A robotic lawn mower of 10.4 kg climbs wet grass slopes on two drive wheels. This is the gripping surface of one wheel.
- It sits permanently on a PP-GF30 rim, 90 mm wide. The rim's radius falls evenly from 89.7 mm at the inner edge to 88.2 mm at the outer edge.
- The axle is 98 mm above the ground, so the tread should roll at about that radius. The body's wheel arch comes as near as 104 mm to the axle. In front of the right wheel, near its outer edge, the blade guard's lip comes as near as 102 mm.
- Peak torque is 6 Nm, or 61 N at the ground. One wheel may carry the whole mower, 102 N.
- It must not creep on the rim, tear the lawn or harden in the sun, and should run quietly on paving.
- The moulder wants a mould that opens along the axle, without radial slides.
- 40,000 a year.

Creep is the first worry, so I mould TPE straight onto the PP rim, where it bonds over the full width. At the rim's radius of 89 mm the peak torque makes 67 N, and over some 50,000 mm² that hardly loads the bond.

The band is 2.5 to 4 mm thick. On it stand two rows of 14 lugs, about 5 mm high, with tips at 98.4 mm. That leaves more than 5 mm to the arch and about 4 mm to the guard's lip. The rows are staggered by half a pitch and overlap by 17 mm in the middle, so one row takes over before the other lets go, and the wheel rolls more smoothly on paving.

The overlap also solves the mould. It parts there, 3 mm outboard of the middle, and every lug is highest and widest on that line and falls away by 1 degree to both ends. The two halves draw off along the axle. The lugs are about 9 mm wide where they leave the band and 3 mm at the tip, with ramped ends.

The part in CadQuery (millimetres):

```python
"""Wheel tread. Z is the axle: it points outboard, from the middle of the tread's width."""

import math
import cadquery as cq

WHEEL_WIDTH = 90
TREAD_R, LUG_R, LUGS, LUG_TURN = 93, 98.4, 14, 19.3
CORE_R = 89.7
TREAD_PARTING = 3


def rim_r(z):
    return CORE_R - 1.5 * (z / WHEEL_WIDTH + 0.5)


def lug(end, start):
    """A lug of the tread that points along X: highest and widest on the mould's parting, between its two ends."""
    def across(z, ramp=0.0):
        fall = abs(z - TREAD_PARTING) * math.tan(math.radians(1))
        foot, tip = TREAD_R - 2, LUG_R - fall - ramp
        points = [(foot, fall - 5.7, z), (tip, fall / 2 - 1.5 - ramp / 2, z), (tip, 1.5 + ramp / 2 - fall / 2, z), (foot, 5.7 - fall, z)]
        return cq.Wire.makePolygon([cq.Vector(*p) for p in points], close=True)

    low, high = sorted((end, start))
    return cq.Solid.makeLoft([across(low, 4), across(low + 3), across(TREAD_PARTING), across(high - 3), across(high, 4)], True)


half = WHEEL_WIDTH / 2
tread = (
    cq.Workplane("XZ")
    .polyline([(CORE_R, -half), (TREAD_R - 0.8, -half), (TREAD_R, TREAD_PARTING), (TREAD_R - 0.7, half), (rim_r(half), half)])
    .close()
    .revolve(360, (0, 0, 0), (0, 1, 0))
    .faces(">Z")
    .edges(cq.selectors.RadiusNthSelector(-1))
    .fillet(3)
)
for ends, turn in (((43, -5), LUG_TURN), ((12, -43), LUG_TURN + 180 / LUGS)):
    shape = lug(*ends)
    lugs = cq.Workplane("XY").polarArray(0, turn, 360, LUGS).eachpoint(lambda loc: shape.moved(loc))
    tread = tread.union(lugs)

result = tread
```
